Conductor between a fuse contact and a busbar that lies lower and further back.

- Current: 630 A, in a switchboard at up to 55 °C.
- Datum: the contact's M8 bolt, y up; depth counts back from the contact's foot face.
- Contact: foot 28 x 36 mm, with 5.2 mm holes at y = ±12 for alignment.
- Busbar: front face 37.5 mm deep, top edge at y = -47.5, 20 or 30 mm high.
- Clamp: presses the strap on the bar with 3.4 kN at y = -59.5. Its legs leave 37 mm between them.
- Plastic base in front, which hangs on this strap: bosses for 4.8 mm screws at x = ±9, y = 31.5, and one at x = 0, y = -83.5, ending 32.5 mm deep.
- Nothing may stand proud of the face on the bar.
- Needed: 12,000 a year.

Contact and bar are on one vertical line, so a plain Z is enough: down from the contact, 32.5 mm back, and down along the bar.

At 36 x 5 mm the copper carries 630 / 180 = 3.5 A/mm², and it passes between the clamp's legs with 0.5 mm on each side. Copper ETP is stamped and bent in a progressive die with 5 mm inner radii, then tinned for the bolted and clamped joints.

The foot runs down to y = -92.5, past the lower edge of a 30 mm bar at y = -77.5. That leaves room for the third base screw at y = -83.5. Its 11 mm countersink is on the bar's side and starts just below the bar, so the head neither touches it nor takes contact area.

The two upper screws sit beyond the contact, where no current flows. Half-sheared pegs, 5 mm wide and 1.5 mm high, stop the contact from turning as its bolt is tightened.

The part in CadQuery (millimetres):

```python
"""Strap from the fuse contact (here the jaw) to the busbar.

x across, y up from the middle of the clamp, z forward.
The brief's datum, the contact's bolt at its foot face, lies at y = 59.5, z = -55.5.
"""

import cadquery as cq

M8_CLEAR = 9
FIX_HOLE = 5.5
SINK = 11
BAR_FACE = -93
JAW_IN = 41.5
JAW_W = 36
JAW_Y = JAW_IN + JAW_W / 2
JAW_FOOT = -55.5
KEY_D, KEY_H, KEY_Y = 5, 1.5, 12
CU_W, CU_T, CU_R = 36, 5, 5  # 180 mm2
CU_BACK = JAW_FOOT - CU_T
HEAD_TOP, HEAD_FIX, FIX_X, CRANK, FOOT_FIX, FOOT_END = 100, 91, 9, 28, -24, -33


def half_shears(part, places, d, height, back, front):
    """Pegs pushed out of the front of a sheet."""
    pegs = cq.Workplane("XY", origin=(0, 0, front)).pushPoints(places).circle(d / 2).extrude(height)
    dents = cq.Workplane("XY", origin=(0, 0, back)).pushPoints(places).circle(d / 2).extrude(height)
    return part.union(pegs).cut(dents)


def keys(y):
    """The two pegs that line up the contact on the strap, its bolt being at y."""
    return [(0, y - KEY_Y), (0, y + KEY_Y)]


def bend(y, z):
    """The edge across the strap at (y, z)."""
    return cq.selectors.NearestToPointSelector((0, y, z))


def strap():
    low, high = CRANK - CU_T / 2, CRANK + CU_T / 2
    foot_top = BAR_FACE + CU_T
    outline = [
        (HEAD_TOP, JAW_FOOT),
        (low, JAW_FOOT),
        (low, foot_top),
        (FOOT_END, foot_top),
        (FOOT_END, BAR_FACE),
        (high, BAR_FACE),
        (high, CU_BACK),
        (HEAD_TOP, CU_BACK),
    ]
    part = (
        cq.Workplane("YZ")
        .polyline(outline)
        .close()
        .extrude(CU_W / 2, both=True)
        .edges(bend(low, foot_top) + bend(high, CU_BACK))
        .fillet(CU_R)
        .edges(bend(low, JAW_FOOT) + bend(high, BAR_FACE))
        .fillet(CU_R + CU_T)
    )
    part = (
        part.faces(">Z")
        .workplane(origin=(0, 0, JAW_FOOT))
        .pushPoints([(0, JAW_Y)])
        .hole(M8_CLEAR, CU_T)
        .pushPoints([(FIX_X, HEAD_FIX), (-FIX_X, HEAD_FIX)])
        .hole(FIX_HOLE, CU_T)
    )
    part = half_shears(part, keys(JAW_Y), KEY_D, KEY_H, CU_BACK, JAW_FOOT)
    return (
        part.faces("<Z")
        .workplane(origin=(0, FOOT_FIX, BAR_FACE))
        .cskHole(FIX_HOLE, SINK, 90)
    )


result = strap()
```
